This part joins a pick-and-place arm's vacuum nipple to the work and carries the air between them. Measure everything from the nipple's flat shoulder, 7 mm across. The shank is 4 mm, the 5.2 mm barb has its back face at 4.5 mm, and the nose tapers to 3 mm at 6 mm and ends at 6.5 mm. The air bore is 2 mm.

The work is smooth, flat and lightly oiled, at room temperature. It offers a clear spot 9 mm across, up to 14 mm from the shoulder, and may tilt by 4° or sit 0.5 mm high.

At 0.6 bar below atmosphere the part lifts 75 g, with a nominal suction force of four times the weight. It is pushed on by hand and must stay on against that full force. We need 500,000 a year, cheaply, from plain platen presses, with no hand trimming.

Four times 75 g is 2.94 N, which at 0.06 N/mm² needs a 7.9 mm circle. The lip is therefore 8 mm, and it still fits the 9 mm spot when flattened on level work. Its dish is 1.1 mm deep to take up height and tilt, and a 4.6 mm neck lets it lean.

Oil rules out silicone, so the cup is nitrile, compression moulded in one piece.

The 3.5 mm throat stretches 14 % over the shank and seals there. A square ledge at 4.5 mm catches the barb's back face, and the 5.1 mm groove behind it relieves most of the barb's stretch. A 25° lead-in eases fitting. The air hole matches the nipple's 2 mm bore.

The mould parts at the rim's widest line, 0.2 mm behind the lip plane, so flash stays off the 0.25 mm sealing land and can be tumbled away. Grip on the nipple and sealing on tilted work need testing.

The part in CadQuery (millimetres):

```python
"""Suction cup."""

from math import radians, tan
import cadquery as cq

HEIGHT = 12
SLEEVE_D = 7
SLEEVE_LENGTH = 7.8
SLEEVE_END_R = 0.1
SHOULDER_ANGLE = 45  # to the end face
SHOULDER_R = 0.2
NECK_D = 4.6
NECK_R = 0.1
LIP_D = 8
LIP_R = 0.2
LAND_WIDTH = 0.25
SKIRT_ANGLE = 45  # of its back, to the lip plane
DISH_DEPTH = 1.1
MOUTH_D = 5
MOUTH_DEPTH = 1
LEAD_IN_ANGLE = 25  # to the axis
THROAT_D = 3.5  # the shank stretches it by 14%, and it seals there
THROAT_BLEND_R = 2
LEDGE_DEPTH = 4.5  # the barb catches behind it
GROOVE_D = 5.1
GROOVE_R = 0.2
GROOVE_ANGLE = 52  # to the ledge
POCKET_D = 3.2  # room for the nipple's nose
POCKET_BLEND_R = 3
FUNNEL_ANGLE = 20  # to the axis
FUNNEL_END = 8.4
AIR_HOLE_D = 2


def slope(angle):
    return tan(radians(angle))


def apex(diameter, radius, angle):
    """How far from the axis a flat and a cone meet, if their rounded edge is to have this diameter."""
    return diameter / 2 - radius + radius / slope(angle / 2)


LIP_APEX = apex(LIP_D, LIP_R, SKIRT_ANGLE)
LAND_D = LIP_D - 2 * (LIP_R + LAND_WIDTH)  # inside
NECK_START = SLEEVE_LENGTH + (SLEEVE_D - NECK_D) / 2 * slope(SHOULDER_ANGLE)
NECK_END = HEIGHT - (LIP_APEX - NECK_D / 2) * slope(SKIRT_ANGLE)
DISH_FLOOR = HEIGHT - DISH_DEPTH
THROAT_START = MOUTH_DEPTH + (MOUTH_D - THROAT_D) / 2 / slope(LEAD_IN_ANGLE)
GROOVE_APEX = apex(GROOVE_D, GROOVE_R, GROOVE_ANGLE)
POCKET_START = LEDGE_DEPTH + (GROOVE_APEX - POCKET_D / 2) * slope(GROOVE_ANGLE)
FUNNEL_START = FUNNEL_END - (POCKET_D - AIR_HOLE_D) / 2 / slope(FUNNEL_ANGLE)


def corner(point):
    """Selects the sketch's vertex at this radius and height."""
    return cq.NearestToPointSelector((point[0], point[1], 0))


# Sleeve, shoulder, neck and skirt
sleeve_end = (SLEEVE_D / 2, 0)
shoulder = (SLEEVE_D / 2, SLEEVE_LENGTH)
neck_start = (NECK_D / 2, NECK_START)
neck_end = (NECK_D / 2, NECK_END)
lip = (LIP_APEX, HEIGHT)
outside = (
    cq.Sketch()
    .polygon([(0, 0), sleeve_end, shoulder, neck_start, neck_end, lip, (0, HEIGHT), (0, 0)])
    .vertices(corner(sleeve_end)).fillet(SLEEVE_END_R).reset()
    .vertices(corner(shoulder)).fillet(SHOULDER_R).reset()
    .vertices(corner(neck_start)).fillet(NECK_R).reset()
    .vertices(corner(neck_end)).fillet(NECK_R).reset()
    .vertices(corner(lip)).fillet(LIP_R).reset()
)
cup = cq.Workplane("XZ").placeSketch(outside).revolve(360, (0, 0, 0), (0, 1, 0))

# Socket: mouth, lead-in, throat, barb groove, pocket and funnel
throat = (THROAT_D / 2, THROAT_START)
groove = (GROOVE_APEX, LEDGE_DEPTH)
funnel = (POCKET_D / 2, FUNNEL_START)
socket = (
    cq.Sketch()
    .polygon(
        [
            (0, 0),
            (MOUTH_D / 2, 0),
            (MOUTH_D / 2, MOUTH_DEPTH),
            throat,
            (THROAT_D / 2, LEDGE_DEPTH),
            groove,
            (POCKET_D / 2, POCKET_START),
            funnel,
            (AIR_HOLE_D / 2, FUNNEL_END),
            (0, FUNNEL_END),
            (0, 0),
        ]
    )
    .vertices(corner(throat)).fillet(THROAT_BLEND_R).reset()
    .vertices(corner(groove)).fillet(GROOVE_R).reset()
    .vertices(corner(funnel)).fillet(POCKET_BLEND_R).reset()
)
cup = cup.cut(cq.Workplane("XZ").placeSketch(socket).revolve(360, (0, 0, 0), (0, 1, 0)))

# Suction face, and the air hole from its floor into the socket
dish = (
    cq.Workplane("XZ")
    .polyline(
        [
            (0, FUNNEL_END),
            (AIR_HOLE_D / 2, FUNNEL_END),
            (AIR_HOLE_D / 2, DISH_FLOOR),
            (LAND_D / 2, HEIGHT),
            (0, HEIGHT),
        ]
    )
    .close()
    .revolve(360, (0, 0, 0), (0, 1, 0))
)

result = cup.cut(dish)
```
